We need a contact that earths a cable's braid to the steel bore round it, at 0.1 ohm or less. The braid is 8 to 13 mm across. Sheath of up to 15 mm, preferably 17 mm, must first push through from the outer end, and the cable must draw back out over a 1 mm step in the sheath.

Take the shoulder in the bore as zero, positive towards the outer end. The bore is 21.6 mm from 0 to 5.2 mm, flares to a 22.6 mm groove from 6.1 to 6.9 mm, is 21.6 mm again up to 11 mm and wider above; below the shoulder it is 19.5 mm, down to -9.8 mm. With a cable in, the contact may reach -13.8 mm. A plastic sleeve end, covering radii 8.7 to 10.6 mm, closes the space at 6.6 mm. The piece goes in from the outer end and must stay put by itself until the sleeve follows. It works at -30 to +80 °C. Quantity: 30,000 a year.

The contact has to open from under 8 mm to 17 mm and spring back, so it needs long, thin leaves in a strong, conductive strip. I take 0.25 mm mill-hardened beryllium copper, blanked and formed, then nickel plated.

A split band 3 mm wide stands on the shoulder. Its twelve flat panels give the contacts flat roots, and its bends are formed flatter than they sit, so it springs out and grips the bore. Six contacts rise from alternate panels, fold back at 6.45 mm, under the sleeve, and slope inward to a 3.6 mm opening. An elbow half-way makes a thick cable bear on their ends.

They taper from 3.8 to 1.6 mm: closed, each has only about 2.1 mm of width before it meets the next. The ends turn outward to ride over the sheath's step. I estimate 0.6 N a contact on a 7 mm braid and 920 MPa at the fold on a 17 mm sheath, both to be tested.

The model, in build123d:

```python
"""Shield spring."""

from math import cos, radians
from build123d import *

SLEEVE_BORE = 21.6
STRIP = 0.25  # mill-hardened to a yield of about 1050 MPa
CONTACTS, CONTACT_W = 6, 3.8
BAND_W, BAND_BEND_R = 3, 2
BAND_GAP, BAND_GRIP = 1.5, 0.1
WINDOW_L, WINDOW_W = 2.6, 1
FOLD_Z, FOLD_R, FOLD_ANGLE = 5.6, 0.6, 162
CONTACT_L = 15  # the contacts close to 3.6 mm; each presses with 0.6 N on a 7 mm braid and 1.7 N on a 15 mm one
ELBOW_ANGLE = 19  # bent inward half-way, so that a 17 mm cable opens them by their ends, elastically
TIP_W = 1.6  # the contacts taper to clear each other
TIP_L, TIP_ANGLE = 1.6, 65  # rides over a 1 mm step of the sheath when the cable is drawn back
BAND_ANGLE = 180 / CONTACTS
PANEL_R = ((SLEEVE_BORE + BAND_GRIP) / 2 - BAND_BEND_R - STRIP) * cos(radians(BAND_ANGLE / 2)) + BAND_BEND_R

middle = PANEL_R + STRIP / 2
with BuildPart() as contact:
    with BuildSketch(Plane.XZ):
        with BuildLine():
            root = Line((middle, BAND_W), (middle, FOLD_Z))
            fold = JernArc(root @ 1, root % 1, FOLD_R + STRIP / 2, FOLD_ANGLE)
            arm = Line(fold @ 1, fold @ 1 + (fold % 1) * CONTACT_L / 2)
            elbow = JernArc(arm @ 1, arm % 1, FOLD_R + STRIP / 2, -ELBOW_ANGLE)
            leaf = Line(elbow @ 1, elbow @ 1 + (elbow % 1) * CONTACT_L / 2)
            knee = JernArc(leaf @ 1, leaf % 1, FOLD_R + STRIP / 2, TIP_ANGLE)
            Line(knee @ 1, knee @ 1 + (knee % 1) * TIP_L)
        trace(line_width=STRIP)
    extrude(amount=CONTACT_W / 2, both=True)
    start, way = Plane.XZ.from_local_coords(leaf @ 0), Plane.XZ.from_local_coords(leaf % 0)
    with BuildSketch(Plane(start, x_dir=way, z_dir=way.cross(Vector(0, 1, 0)))):
        end = CONTACT_L / 2 + 2 * TIP_L
        Polygon((0, CONTACT_W / 2), (CONTACT_L / 2, TIP_W / 2), (end, TIP_W / 2), (end, CONTACT_W), align=None)
        mirror(about=Plane.XZ)
    extrude(amount=2 * TIP_L, both=True, mode=Mode.SUBTRACT)
with BuildPart() as spring:
    # the band's panels carry a contact and a window in turn
    with BuildSketch() as band:
        RegularPolygon(PANEL_R + STRIP, 2 * CONTACTS, major_radius=False, rotation=BAND_ANGLE / 2)
        fillet(band.vertices(), BAND_BEND_R + STRIP)
        offset(amount=-STRIP, mode=Mode.SUBTRACT)
        with Locations((PANEL_R, 0)):
            Rectangle(BAND_GAP, BAND_GAP, mode=Mode.SUBTRACT)
    extrude(amount=BAND_W)
    with BuildSketch(*[Plane.YZ.rotated((0, 0, 2 * k * BAND_ANGLE)) for k in range(1, CONTACTS)]):
        with Locations((0, BAND_W / 2)):
            SlotOverall(WINDOW_L, WINDOW_W)
    extrude(amount=SLEEVE_BORE, mode=Mode.SUBTRACT)
    with PolarLocations(0, CONTACTS, BAND_ANGLE):
        add(contact.part)

result = spring.part
```
